The rear wiping blade of a floor scrubber is held by a thin curved stainless strap. Near each tip the strap can strike door frames and furniture when the machine backs up or the squeegee swings. A roller on top of the beam takes knocks at its own height, but nothing protects the strap below it.
- The strap's outer face has a radius of 817.5 mm and is 40 mm high. The guard sits on it, 40° from the squeegee's middle.
- The roller's edge stands 16.5 mm out from that face; the guard should reach at least as far, and no more than 25 mm.
- A blade screw lies 47 mm along the strap, toward the tip, and must stay open to a key.
- It stands in dirty water and detergent, and is in plain view.
- 600 a year, one left and one right.

A small bow, joined to the strap at its two ends, meets a door frame with a round face and slides off it. A solid block would do the same with more weight, and would trap dirt behind it.

The bow is a strip of 2 mm stainless 304, cut flat and rolled to an inner radius of 28 mm over 130°. It then stands 17.8 mm out from the strap, just beyond the roller, so anything that comes square to the strap there meets the guard first. Its feet are 51 mm apart inside, which leaves about 16 mm between the guard and the head of the nearest blade screw.

It is as high as the strap, 40 mm, so no edge of the strap is left bare behind it. The same grade as the strap welds to it cleanly and doesn't rust at the joint, and the two are polished together. The shape is symmetrical, so one part fits both sides.

CAD program (build123d, mm):

```python
"""Strap guard. The origin is the centre of the bow's own curve, at floor level. x points straight out from the strap, whose outer face crosses it at x = 12.2, and z points up."""

import math
from build123d import *

CUT = Mode.SUBTRACT


def sin(degrees):
    return math.sin(math.radians(degrees))


def cos(degrees):
    return math.cos(math.radians(degrees))


def oblong(u0, u1, v0, v1, radius=0):
    return [(u0, v0, radius), (u1, v0, radius), (u1, v1, radius), (u0, v1, radius)]


def outline(plane, corners, inset=0):
    """A sketch through corners (u, v) or (u, v, radius), moved inward by inset."""
    if sum(a[0] * b[1] - b[0] * a[1] for a, b in zip(corners, [*corners[1:], corners[0]])) < 0:
        corners = corners[::-1]
    points, turns = [Vector(*c[:2]) for c in corners], []
    for k, corner in enumerate(corners):
        a, b = (points[k] - points[k - 1]).normalized(), (points[(k + 1) % len(points)] - points[k]).normalized()
        turn = math.atan2(a.cross(b).Z, a.dot(b))
        tip = points[k] + Vector(-a.Y - b.Y, a.X + b.X) * (inset / (1 + a.dot(b)))
        radius = max(corner[2] - inset * math.copysign(1, turn), 0) if len(corner) > 2 and corner[2] else 0
        reach = radius * math.tan(abs(turn) / 2)
        turns.append((tip - a * reach, tip + (b - a).normalized() * radius * (1 / math.cos(turn / 2) - 1), tip + b * reach))
    edges = []
    for (start, middle, stop), following in zip(turns, [*turns[1:], turns[0]]):
        if (stop - start).length > 1e-6:
            edges.append(Edge.make_three_point_arc(start, middle, stop))
        if (following[0] - stop).length > 1e-6:
            edges.append(Edge.make_line(stop, following[0]))
    return plane * Face(Wire(edges))


def on(point, way=(0, 0, 1), x_dir=None):
    """A place whose z axis points that way."""
    return Plane(origin=point, x_dir=x_dir, z_dir=way).location


Z = Vector(0, 0, 1)


def drill(holes):
    """Holes (place, diameter, depth), each sunk along its place's -z."""
    add([Solid.make_cylinder(d / 2, depth + 2, Plane(place).offset(-depth)) for place, d, depth in holes], mode=CUT)


CLEAR = {3: 3.4, 4: 4.5, 5: 5.5, 6: 6.6, 8: 9, 10: 11, 20: 21}
BEAM_R = 787
BEAM_W = 50
BEAM_T = 8
BEAM_TOP = 68
BEAM_ARC = 44
BLADE_T, BAND_T, FLANGE_T, BAND_Z, SCREW_Z, BEAM_Z = 4, 1.5, 3, 28, 46, BEAM_TOP - BEAM_T
BLADE_Z = -5  # the blades reach below the castors, so the floor lays them over by 32 degrees
FRONT_SHIFT, FRONT_ARC = 200, 34.8  # the front blade has a flatter arc, and closes on the rear one at both tips
REAR_R, FRONT_R = BEAM_R + BEAM_W / 2, BEAM_R - BEAM_W / 2 + FRONT_SHIFT
REAR_SCREWS, FRONT_SCREWS, LATCH_ANGLE = (-43.3, -28, -14, 5, 25, 43.3), (-31, -11, 11, 31), 19
GUARD_R = 28
GUARD_T = 2
GUARD_ARC = 65


def round_at(angle, radius, z, outward=0):
    """A place on the squeegee's arc: upright, or looking out (1) or in (-1)."""
    way = Vector(cos(angle), sin(angle))
    return on(way * radius + Z * z, way * outward, Z) if outward else on(way * radius + Z * z, Z, way)


def arc_band(section, start, stop, mode=Mode.ADD):
    revolve(outline(Plane.XZ.rotated((0, 0, start)), section), Axis.Z, stop - start, mode=mode)


NOTCH_ARC, NOTCH_H = 0.5, 17  # the front blade's notches let the water in
STRIPS = {  # inner radius, thickness, lower and upper edge, first and last angle, screws and their holes, notches
    "Rear flange": (REAR_R - FLANGE_T, FLANGE_T, BAND_Z, BEAM_Z, -BEAM_ARC, BEAM_ARC, REAR_SCREWS, 4),
    "Front flange": (FRONT_R, FLANGE_T, BAND_Z, BEAM_Z, -FRONT_ARC, FRONT_ARC, FRONT_SCREWS, 4),
    "Rear blade": (REAR_R, BLADE_T, BLADE_Z, BEAM_TOP, -BEAM_ARC - 1.5, BEAM_ARC + 1.5, REAR_SCREWS, CLEAR[4]),
    "Front blade": (FRONT_R - BLADE_T, BLADE_T, BLADE_Z, BEAM_Z, -37, 37, FRONT_SCREWS, CLEAR[4], range(-28, 29, 8)),
    "Long blade strap": (REAR_R + BLADE_T, BAND_T, BAND_Z, BEAM_TOP, -BEAM_ARC, LATCH_ANGLE - 0.5, REAR_SCREWS, CLEAR[4]),
    "Short blade strap": (REAR_R + BLADE_T, BAND_T, BAND_Z, BEAM_TOP, LATCH_ANGLE + 0.5, BEAM_ARC, REAR_SCREWS, CLEAR[4]),
    "Front blade strap": (FRONT_R - BLADE_T - BAND_T, BAND_T, BAND_Z, BEAM_Z, -FRONT_ARC, FRONT_ARC, FRONT_SCREWS, CLEAR[4]),
    "Strap guard": (GUARD_R, GUARD_T, BAND_Z, BEAM_TOP, -GUARD_ARC, GUARD_ARC, (), 0),
}


def strip_holes(radius, thickness, start, stop, screws, d):
    return [(round_at(a, radius + thickness, SCREW_Z, 1), d, thickness + 1) for a in screws if start < a < stop]


def curved_strip(radius, thickness, low, high, start, stop, screws, d, notches=()):
    with BuildPart() as part:
        arc_band(oblong(radius, radius + thickness, low, high), start, stop)
        if screws:
            drill(strip_holes(radius, thickness, start, stop, screws, d))
        for a in notches:
            arc_band(oblong(radius - 1, radius + thickness + 1, low - 1, low + NOTCH_H), a - NOTCH_ARC / 2, a + NOTCH_ARC / 2, CUT)
    return part.part


result = curved_strip(*STRIPS['Strap guard'])
```
